Operators of an inspection booth want a place for a scanner and label rolls, 100 N in all. It goes in an open niche 345 mm wide between square posts.

Datum: the booth's front plane and the top of two cross rails. These are 60 mm square; one lies from 0 to 60 mm behind the front, the other from 845 to 905 mm. The part is welded on both. A square cable tube, 60 mm outside and 54 mm inside, is welded onto its top; the tube's centre is 780 mm behind the front and 127.5 mm left of the niche's middle. Cables come down through it and must pass on below. Hands and sleeves touch the front edge all day. Coated with the frame, 12 a year.

The span between the rails is 785 mm. A flat 2 mm sheet would sag about 20 mm under 100 N in its middle. Turning 20 mm flanges down at both sides cuts the sag along them to about 0.6 mm, at 41 MPa in their lower edges. Between them the sheet dips another 1.2 mm if the whole load stands on one spot, so the middle sags about 1.8 mm in all, which does no harm here. The flanges stand on the rails and are welded there, so the top lies 20 mm above them.

The shelf is laser cut and bent from 2 mm S235. It is 339 mm wide, 3 mm clear of each post, and ends 875 mm back, half way over the rear rail.

In front it runs 25 mm past the rail and turns down 30 mm, so hands meet a bend instead of a cut edge. The lip's lower corners are cut off by 10 mm, which leaves its ends as high as the side flanges; a cut of 15 mm would leave the lowest 5 mm of each flange's front end bare. With bends alone, lip and side flange would end at both front corners in bare cut edges with a gap of about 3 mm between them, which can scratch a hand or catch a sleeve. So each gap is welded shut over its whole height and ground round, to the 4 mm outside radius of the bends. Before the coat, the lower edges of the lip, of the two corners and of the flanges as far back as the front rail are rounded to at least 0.5 mm; the model leaves this rounding out. A 50 mm square opening with 5 mm corners lies under the cable tube. It is smaller than the tube's inside, which leaves an edge for a rubber guard.

The model, in FreeCAD:

```python
"""Shelf. x = 0 is the niche's middle, y = 0 the booth's front plane; z = 0 is the shelf's top, 20 mm above the rails."""

import FreeCAD as App
import Part
from FreeCAD import Vector

TUBE = 60
HALF = TUBE / 2
BAY, COLUMN, SPAN = 1250, 345, 785  # clear between the posts: bay, control column, front to rear
X_MID = BAY / 2 + HALF
X_RIGHT = X_MID + TUBE + COLUMN
X_COLUMN = (X_MID + X_RIGHT) / 2
Y_FRONT = HALF
Y_MID = Y_FRONT + TUBE + SPAN
SHELF_SHEET, SHELF_HIGH, SHELF_NOSE, SHELF_LIP, SHELF_LIP_CUT = 2, 20, 25, 30, 10  # the cut leaves the lip's ends as high as the side flanges
RISER_X, RISER_Y, RISER_WAY, RISER_R = 730, 780, 50, 5
SEAM = 3

wide, bend, rear = COLUMN - 2 * SEAM, 2 * SHELF_SHEET, Y_MID


def block(inset, radius, past=0):
    """A block with its top, front and sides set in and rounded into each other; it runs past the rear and the bottom."""
    bottom = -SHELF_HIGH - past
    box = Part.makeBox(
        wide - 2 * inset,
        rear + past + SHELF_NOSE - inset,
        -inset - bottom,
        Vector(-wide / 2 + inset, -SHELF_NOSE + inset, bottom),
    )
    edges = [e for e in box.Edges if e.CenterOfMass.y < rear + past - 0.1 and e.CenterOfMass.z > bottom + 0.1]
    return box.makeFillet(radius, edges)


# Each front corner is welded shut and ground round. The 0.5 mm rounding of the lower edges is left out
tray = block(0, bend).cut(block(SHELF_SHEET, bend - SHELF_SHEET, past=10))

# The lip below the side flanges, with its ends cut off at an angle
x = wide / 2 - bend
corners = [
    (-x, -SHELF_HIGH),
    (-x + SHELF_LIP_CUT, -SHELF_LIP),
    (x - SHELF_LIP_CUT, -SHELF_LIP),
    (x, -SHELF_HIGH),
]
points = [Vector(px, -SHELF_NOSE, pz) for px, pz in corners]
lip = Part.Face(Part.makePolygon(points + points[:1])).extrude(Vector(0, SHELF_SHEET, 0))

riser = Part.makeBox(
    RISER_WAY,
    RISER_WAY,
    3 * SHELF_SHEET,
    Vector(RISER_X - X_COLUMN - RISER_WAY / 2, RISER_Y - RISER_WAY / 2, -2 * SHELF_SHEET),
)
upright = [e for e in riser.Edges if abs(e.Vertexes[0].Z - e.Vertexes[1].Z) > 0.1]
riser = riser.makeFillet(RISER_R, upright)

result = tray.fuse(lip).cut(riser).removeSplitter()
Part.show(result)
```
